This piece houses the two plain bearings on which a glass lifter's frame turns by hand. We need 150 a year.

Measure from its back end, along the axis. It is welded into a 4 mm plate at 0 to 4 mm and a 10 mm plate at 54 to 64 mm, with a box tube between them. Their holes will be cut to suit you, but locating pins leave only 49 mm of radius free.

A flanged bronze bush is pressed in from each end: body 58.08 mm in diameter and 28 mm long, flange 76 mm across. The flanges seat at 0 and 69 mm. The rear bush carries up to 17 kN and the front one 12 kN, in opposite directions. Both must run on one 50 mm spindle, greased between them through a hole in the spindle. The back flange must sit flat although there is a weld beside it.

The two bushes must stay in line after the frame has been welded round them, so that decides how the sleeve is made. It is turned from thick S355 tube, which welds to the plates, and its bore is finished to 58 mm H7 only after welding. The bushes then have 0.08 mm of interference.

The outside is 76 mm, equal to the flanges, so each flange is backed almost to its edge. That leaves a 9 mm wall, well inside the free radius. The length is 69 mm, from seat to seat; 13 mm of bore stays open between the bushes as a grease space.

The back end has a 3 mm bevel outside. The weld to the thin plate lies in it and can be dressed flush under the flange. The front end has a 1 mm chamfer, and the bore 1 mm at both ends to lead the bushes in.

CAD program (build123d, mm):

```python
"""Hub sleeve."""

from build123d import *

EDGE = 0.5  # default lead-in; all ends of this sleeve have their own sizes
SLEEVE_BEVEL = 3
SLEEVE, SLEEVE_BORE, SLEEVE_L = 76, 58, 69


def half_section(*points):
    """A face through points (radius, z), to be revolved about Z."""
    return Face(Wire.make_polygon([(r, 0, z) for r, z in points]))


def stepped(*steps, z=0):
    """Points (radius, z) of a shaft or bore, from steps (diameter, length)."""
    points = []
    for d, length in steps:
        points += [(d / 2, z), (d / 2, z + length)]
        z += length
    return points


def led_in(points, start=EDGE, end=EDGE):
    """The same points with a chamfer at each end; negative sizes for a bore."""
    (r0, z0), (r1, z1) = points[0], points[-1]
    return [*([(r0 - start, z0), (r0, z0 + abs(start))] if start else points[:1]), *points[1:-1],
            *([(r1, z1 - abs(end)), (r1 - end, z1)] if end else points[-1:])]


def round_section(outside, bore=None):
    """The half section between an outside and a bore, or the axis."""
    return half_section(*outside, *(bore or [(0, outside[0][1]), (0, outside[-1][1])])[::-1])


HUB_SLEEVE = led_in(stepped((SLEEVE, SLEEVE_L)), SLEEVE_BEVEL, 1), led_in(stepped((SLEEVE_BORE, SLEEVE_L)), -1, -1)

with BuildPart() as p:
    revolve(round_section(*HUB_SLEEVE), Axis.Z)

result = p.part
```
